A prosthetic finger and its drive are built on this piece, 240 a year; in mm from the knuckle axis (x toward the fingertip, z toward the back of the hand), the finger's fork, 8.2 wide inside, turns 90 degrees on a 3 mm pin at the origin, and a 1.5 mm thick link is anchored on a 2 mm pin at x 5.7, z 5.2. A 12 x 10 mm gear motor, 32 long, has its face at x -50 and its axis at z 2.5, with two M1.6 screws 9 apart, and is geared to an M4 screw at z -8.5, which pulls up to 130 N through an 8 x 3.5 mm thrust bearing and moves a round nut of 6.95 mm by 12.8 mm. The palm holds it from below at z -16.5 with M2.5 screws at x -25 and -40. Its ribs leave 14 mm of width, and its seat between them 13.4 mm behind x -45, 10.4 mm from there to a front that slopes from x -19 at z -16.5 to x -13 at z -2.7, and 8.1 mm ahead of that, where the neck passes the palm's front wall.

Motor, screw, nut and knuckle have to stay aligned under 130 N, so one solid piece carries them all. It is milled from 6061 bar, tumbled and anodised black.

Along its length it has three widths. The head is 13 mm, for motor and bearing. The bar is 10 mm, which leaves 1.5 mm of metal each side of the nut's 7 mm bore. The neck and knuckle are 7.6 mm, for 0.3 mm of play each side in the finger's fork.

The screw's pull ends in a web 1.3 mm thick between the bearing's seat and the nut's bore. Sheared round a 6.8 mm circle it sees about 5 MPa. A bush in the web guides the screw.

The motor is screwed to a 1.4 mm wall whose slot is open at the top, so the motor drops in. A saw cuts the 1.8 mm slot for the anchored link. The link's pin stops on a shoulder in its hole, which centres it. A window in the bar lets grease in.

The part in CadQuery (millimetres):

```python
"""Finger frame. Holds one finger's motor, screw and nut, and ends in its knuckle."""

import math
import cadquery as cq

PRESS = 0.02  # a reamed hole is so much under its pin
JOINT_PIN = 3
LINK_PIN = 2
KNOCK_OUT = 1.2  # the hole behind a pin that stops on a shoulder
LEAD_IN = 0.3
CLEARANCE = {1.6: 1.8, 2: 2.4, 2.5: 2.9, 3: 3.4}
LUG_W = 7.6
ANCHOR_AT = (5.7, 5.2)  # the coupling link's fixed end, from the knuckle
LINK_SLOT = 1.8
SHORT_PIN = 6
SCREW_Z = -8.5
GEAR_MODULE = 0.5
GEAR_TEETH = 22
MOTOR_Z = SCREW_Z + GEAR_MODULE * GEAR_TEETH
MOTOR_H = 10
MOTOR_BACK = 32
MOTOR_BOSS = 4
MOTOR_HOLES = 9
MOTOR_SCREW = 1.6
MOTOR_FACE, MOTOR_WALL = -50, 1.4
BEARING_D = 8
BEARING_W = 3.5
BEARING_SEAT = 8.1
FRAME_REAR, FRAME_HEAD, FRAME_TOE, FRAME_FRONT, FRAME_TOP, FRAME_BOTTOM = -53, -47, -19, -13, -2.7, -16.5
FRAME_HEAD_W, FRAME_BAR_W, KNUCKLE_R, EYE_R = 13, 10, 4.2, 2.5
SAW_R, ANCHOR_SAW = 8, [(11, 4.4), (10.2, -1)]  # the link's slot is left by a slitting saw
FRAME_SCREWS, FRAME_SCREW = (-40, -25), 2.5
FRAME_WINDOW = (-32.5, 8, 5)  # x, length, height
GEAR_X = FRAME_REAR - 0.5
WEB_X = GEAR_X + BEARING_W
WEB_T = 1.3
SCREW_BUSH_D = 4.5
GUIDE_END, REAMER_SHORT = -10, 0.5
GUIDE_D = 7
MILL_R = 1.6  # inside corners
SIDE = "XZ"  # x along, z up; extruded both ways it gives a width


def plate(corners, wide):
    """A plate through corners (x, z), centred across the arm."""
    return cq.Workplane(SIDE, origin=(0, wide / 2, 0)).polyline(corners).close().extrude(wide)


def belt(*circles):
    """The outline drawn tight round circles (x, y, radius) that are listed anticlockwise."""
    spans = []
    for (x0, y0, r0), (x1, y1, r1) in zip(circles, circles[1:] + circles[:1]):
        way = math.atan2(y1 - y0, x1 - x0) - math.acos((r0 - r1) / math.hypot(x1 - x0, y1 - y0))
        spans.append((way, *((x + r * math.cos(way), y + r * math.sin(way)) for x, y, r in ((x0, y0, r0), (x1, y1, r1)))))
    outline = cq.Workplane(SIDE).moveTo(*spans[-1][2])
    for (x, y, r), (before, _, _), (after, end, onward) in zip(circles, spans[-1:] + spans[:-1], spans):
        middle = before + (after - before) % math.tau / 2
        outline = outline.threePointArc((x + r * math.cos(middle), y + r * math.sin(middle)), end).lineTo(*onward)
    return outline.close()


def spun(corners):
    """A turned solid about x through corners (x, diameter)."""
    return cq.Workplane("XY").polyline([(x, d / 2) for x, d in corners]).close().revolve(360, (0, 0, 0), (1, 0, 0))


def cross_hole(x, z, corners):
    """A turned cross hole along y through corners (y, diameter)."""
    return spun(corners).rotate((0, 0, 0), (0, 0, 1), 90).translate((x, 0, z))


def pin_seat(x, z, wide, length=SHORT_PIN):
    """A press fit from +y with a lead-in, in which a link's pin stops on a shoulder when it is centred."""
    d, shoulder = LINK_PIN - PRESS, -length / 2
    return cross_hole(x, z, [
        (-wide, 0), (-wide, KNOCK_OUT), (shoulder - 0.3 * (d - KNOCK_OUT), KNOCK_OUT), (shoulder, d),
        (wide / 2 - LEAD_IN, d), (wide / 2, d + 2 * LEAD_IN), (wide / 2, 0),
    ])


def joint_hole(wide, d):
    """The knuckle's cross hole, with a chamfer at its mouth toward +y."""
    return cross_hole(0, 0, [(-wide, 0), (-wide, d), (wide / 2 - LEAD_IN, d), (wide / 2, d + 2 * LEAD_IN), (wide / 2, 0)])


# The frame's rear: the bearing's block, and the wall that the motor is screwed to
wall, top = MOTOR_FACE - MOTOR_WALL, MOTOR_Z + MOTOR_H / 2
head = plate([
    (FRAME_REAR, FRAME_BOTTOM), (FRAME_HEAD, FRAME_BOTTOM), (FRAME_HEAD, FRAME_TOP),
    (MOTOR_FACE, FRAME_TOP), (MOTOR_FACE, top), (wall, top), (wall, FRAME_TOP), (FRAME_REAR, FRAME_TOP),
], FRAME_HEAD_W)
bar = plate([(FRAME_REAR, FRAME_BOTTOM), (FRAME_TOE, FRAME_BOTTOM), (FRAME_FRONT, FRAME_TOP), (FRAME_REAR, FRAME_TOP)], FRAME_BAR_W)

# The knuckle lug and its neck
ramp = MOTOR_FACE + MOTOR_BACK + 0.7
neck_corners = [
    (FRAME_TOE - 2, FRAME_BOTTOM), (FRAME_TOE, FRAME_BOTTOM), (FRAME_FRONT - 0.2, FRAME_TOP - 0.46, MILL_R),
    (-6, FRAME_TOP - 0.46, 12), (0, -KNUCKLE_R), (0, 0), (ANCHOR_AT[0] - 0.7, ANCHOR_AT[1] + EYE_R - 0.1),
    (ramp + 1.8, 2.5, 2), (ramp, FRAME_TOP, MILL_R), (FRAME_TOE - 2, FRAME_TOP),
]
neck = plate([c[:2] for c in neck_corners], LUG_W)
for x, z, r in (c for c in neck_corners if len(c) > 2):
    neck = neck.edges(cq.selectors.NearestToPointSelector((x, 0, z))).fillet(r)
lug = neck.union(belt((0, 0, KNUCKLE_R), (*ANCHOR_AT, EYE_R)).extrude(LUG_W / 2, both=True))

frame = head.union(bar).union(lug)

# The thrust bearing's seat behind the web, and the nut's guide ahead of it
floor, drilled = WEB_X + WEB_T, GUIDE_D - 0.2
bore = spun([
    (FRAME_REAR, 0), (FRAME_REAR, BEARING_D + 2 * LEAD_IN), (FRAME_REAR + LEAD_IN, BEARING_SEAT),
    (WEB_X, BEARING_SEAT), (WEB_X, SCREW_BUSH_D), (floor, SCREW_BUSH_D), (floor, drilled),
    (floor + REAMER_SHORT, drilled), (floor + REAMER_SHORT, GUIDE_D), (GUIDE_END, GUIDE_D), (GUIDE_END, 0),
])
frame = frame.cut(bore.translate((0, 0, SCREW_Z)))

# The motor's slot and screw holes
boss = MOTOR_BOSS + 0.2
motor_slot = (
    cq.Workplane("YZ", origin=(wall, 0, MOTOR_Z + MOTOR_H / 2))
    .slot2D(MOTOR_H + boss, boss, 90)
    .extrude(MOTOR_WALL)
)
motor_holes = (
    cq.Workplane("YZ", origin=(wall, 0, MOTOR_Z))
    .pushPoints([(-MOTOR_HOLES / 2, 0), (MOTOR_HOLES / 2, 0)])
    .circle(CLEARANCE[MOTOR_SCREW] / 2)
    .extrude(MOTOR_WALL)
)
frame = frame.cut(motor_slot).cut(motor_holes)

# a window for grease
x, long, high = FRAME_WINDOW
window = cq.Workplane(SIDE, origin=(x, 0, SCREW_Z)).slot2D(long, high).extrude(FRAME_BAR_W, both=True)
frame = frame.cut(window)

# The link's slot and the pins' holes
saw = belt(*((*centre, SAW_R) for centre in ANCHOR_SAW)).extrude(LINK_SLOT / 2, both=True)
frame = frame.cut(saw).cut(joint_hole(LUG_W, JOINT_PIN)).cut(pin_seat(*ANCHOR_AT, LUG_W))

# The frame's screw holes, from below into the guide
screw_holes = (
    cq.Workplane("XY", origin=(0, 0, FRAME_BOTTOM))
    .pushPoints([(x, 0) for x in FRAME_SCREWS])
    .circle(FRAME_SCREW / 2)
    .extrude(SCREW_Z - FRAME_BOTTOM)
)
result = frame.cut(screw_holes)
```
